In our salt-water cell, something has to hold the brine and keep the magnesium plate from touching the air cathode. That's this part; 100,000 a year, and the child lays it in by hand.

Datum: the cell's centre, x to the left, y to the rear. The nest is 19.3 mm wide and 18.35 mm long. The cathode below is 16 x 16 mm, centred. The plate above is 19 x 18 mm, with its left rear corner missing beyond x = -1, y = 2.3. The gap between them closes to 0.35 mm.

A 1.8 mm wide spring must reach the bare cathode. It is centred on x = 4.2, touches at y = 5.15 and ends at y = 3.63. A block in the nest's left rear corner begins at y = 3.45. Brine is dripped on from above, a few drops at a time.

A non-woven fabric soaks up brine and stays an insulating spacer between the sheets. At 0.5 mm thick it is squeezed by 0.15 mm in the gap, so it touches both faces. Its volume there is about 0.1 ml, or two drops.

The outline is 19 x 18 mm, which drops into the nest with a little play and overlaps the cathode's edges by 1 to 1.5 mm when centred, wherever it isn't cut back.

The left rear corner has to go, or the spring can't reach the cathode. I cut it beyond x = 1.8, y = 3.3. That clears the spring's side by 1.5 mm and its upturned end by 0.33 mm. The fabric still extends past the magnesium's edge by 2.8 mm one way and 1 mm the other, so the two sheets can't meet there. The block in the nest fits the cut and shows the child which way round it goes.

It is cut from the roll with a steel-rule die, with 0.5 mm rounded corners.

The model, in build123d:

```python
"""Separator."""

from functools import cache
from build123d import *

SHEET_W = 19
SHEET_L = 18
SHEET_CORNER = 0.5
FABRIC_T = 0.5
FABRIC_CUT = (1.8, 3.3)  # the corner beyond this point bares the cathode


def sheet_outline(cut):
    """The corners of a cell sheet whose left rear corner is cut away."""
    x, y = SHEET_W / 2, SHEET_L / 2
    return [(-x, -y), (x, -y), (x, cut[1]), cut, (cut[0], y), (-x, y)]


def sheet(outline, thick):
    with BuildPart() as part:
        with BuildSketch() as plan:
            Polygon(*outline, align=None)
            fillet(plan.vertices(), SHEET_CORNER)
        extrude(amount=thick)
    return part.part


@cache
def make_separator():
    return sheet(sheet_outline(FABRIC_CUT), FABRIC_T)


result = make_separator()
```
